A wheelchair's electronics need a tray with side walls 440 mm apart outside, on a 36° slope in splashing water, 300 a year; its lid is 161 mm long inside, lies 53 mm above the tray's underside and needs a 1 mm sealing gap. From the floor's centre (x down the slope, y right), M5 frame screws are at x = -19.5, y = ±60 and ±208; M4 screws hold a controller at (32, -150) and (32, -40) and a battery at (-47, -167) and (-47, -77); a circuit board has 4.2 mm standoffs at x = ±55, y = 45 and 175; a 16 mm button sits at (25, 195), and 25 mm grommets at (±59, ±200) and (-59, -45). Each side wall takes M4 screws for lid rails at x = ±73, 47 mm up, and a lamp with M4 screws at x = ±37 and a 10 mm lead hole between them, 21 mm up.

The walls are needed only at the two ends, where the rails and lamps are fixed. I make one strip of 2 mm 5052-H32 with both ends folded up. The long sides stay open for wiring and are closed by the lid, so there are no corner seams to weld.

The strip is 159 mm wide and the walls 52 mm high, which leaves the 1 mm gap at both open sides and under the lid.

This alloy takes a 2 mm inside bend in 2 mm sheet. The walls' top corners are rounded to 1 mm, to follow the lid's bend at the same gap.

All holes but four are laser-cut in the flat blank, so floor and wall patterns come from one set-up. The four outer grommet holes end only 3.5 mm from where the bends start, so they are punched after folding. The button gets 0.2 mm of clearance, and the M4 and M5 holes 0.5 mm.

The part in CadQuery (millimetres):

```python
"""Box base."""

import cadquery as cq

SIDES = (-1, 1)
CLEAR = {3: 3.4, 4: 4.5, 5: 5.5, 6: 6.6, 8: 9}
GASKET_GAP = 1

BRACKET_S = 428
BOX_S, BOX_L, BOX_W, BOX_H, BOX_T = 447.5, 165, 440, 55, 2
BOX_RAIL = (10, 12)
BOX_RAIL_X = (-73, 73)
BOX_SCREWS = (-208, -60, 60, 208)
LAMP_Z, LAMP_SCREWS, LAMP_BOOT = 21, (-37, 37), 10
CONTROLLER_AT = (32, -95)
CONTROLLER_SCREWS = (-55, 55)
RESERVE_AT = (-47, -122)
RESERVE_SCREWS = (-45, 45)
BUTTON_AT = (25, 195)
BUTTON_D = 16
BOARD_AT = (0, 110)
BOARD_SCREWS = [(a, b) for a in (-55, 55) for b in (-65, 65)]
GROMMET_X, GROMMET_Y, GROMMET_D, BATTERY_GROMMET = 59, 200, 25, (-59, -45)  # the looms leave at the front, the wheel motors' leads at the rear; the plugs pass these holes
GROMMETS = [*[(GROMMET_X, side * GROMMET_Y) for side in SIDES], BATTERY_GROMMET]

BEND_R = BOX_T
WALL_CORNER = BEND_R - GASKET_GAP
BOX_RAIL_Z = BOX_H - BOX_T - BOX_RAIL[1] / 2
BASE_L, BASE_H = BOX_L - 2 * (BOX_T + GASKET_GAP), BOX_H - BOX_T - GASKET_GAP
FLOOR_HOLES = [
    *[((BRACKET_S - BOX_S, y), CLEAR[5]) for y in BOX_SCREWS],
    *[((CONTROLLER_AT[0], CONTROLLER_AT[1] + y), CLEAR[4]) for y in CONTROLLER_SCREWS],
    *[((RESERVE_AT[0], RESERVE_AT[1] + y), CLEAR[4]) for y in RESERVE_SCREWS],
    (BUTTON_AT, BUTTON_D + 0.2),
    *[((BOARD_AT[0] + x, BOARD_AT[1] + y), 4.2) for x, y in BOARD_SCREWS],
    *[(p, GROMMET_D) for p in (*GROMMETS, *((-GROMMET_X, side * GROMMET_Y) for side in SIDES))],
]
WALL_HOLES = [*[((x, BOX_RAIL_Z), CLEAR[4]) for x in BOX_RAIL_X], *[((x, LAMP_Z), CLEAR[4]) for x in LAMP_SCREWS], ((0, LAMP_Z), LAMP_BOOT)]


def trough(width, height, r):
    """A block that stands on z = 0, its long bottom edges rounded."""
    return cq.Workplane("XY").box(BASE_L, width, height, centered=(True, True, False)).edges("|X and <Z").fillet(r)


inside = trough(BOX_W - 2 * BOX_T, BASE_H, BEND_R).translate((0, 0, BOX_T))
part = trough(BOX_W, BASE_H, BEND_R + BOX_T).cut(inside)
part = part.edges("|Y and >Z").fillet(WALL_CORNER)
for p, d in FLOOR_HOLES:
    part = part.cut(cq.Workplane("XY").moveTo(*p).circle(d / 2).extrude(BOX_T))
for p, d in WALL_HOLES:
    part = part.cut(cq.Workplane("XZ").moveTo(*p).circle(d / 2).extrude(BOX_W / 2, both=True))

result = part
```
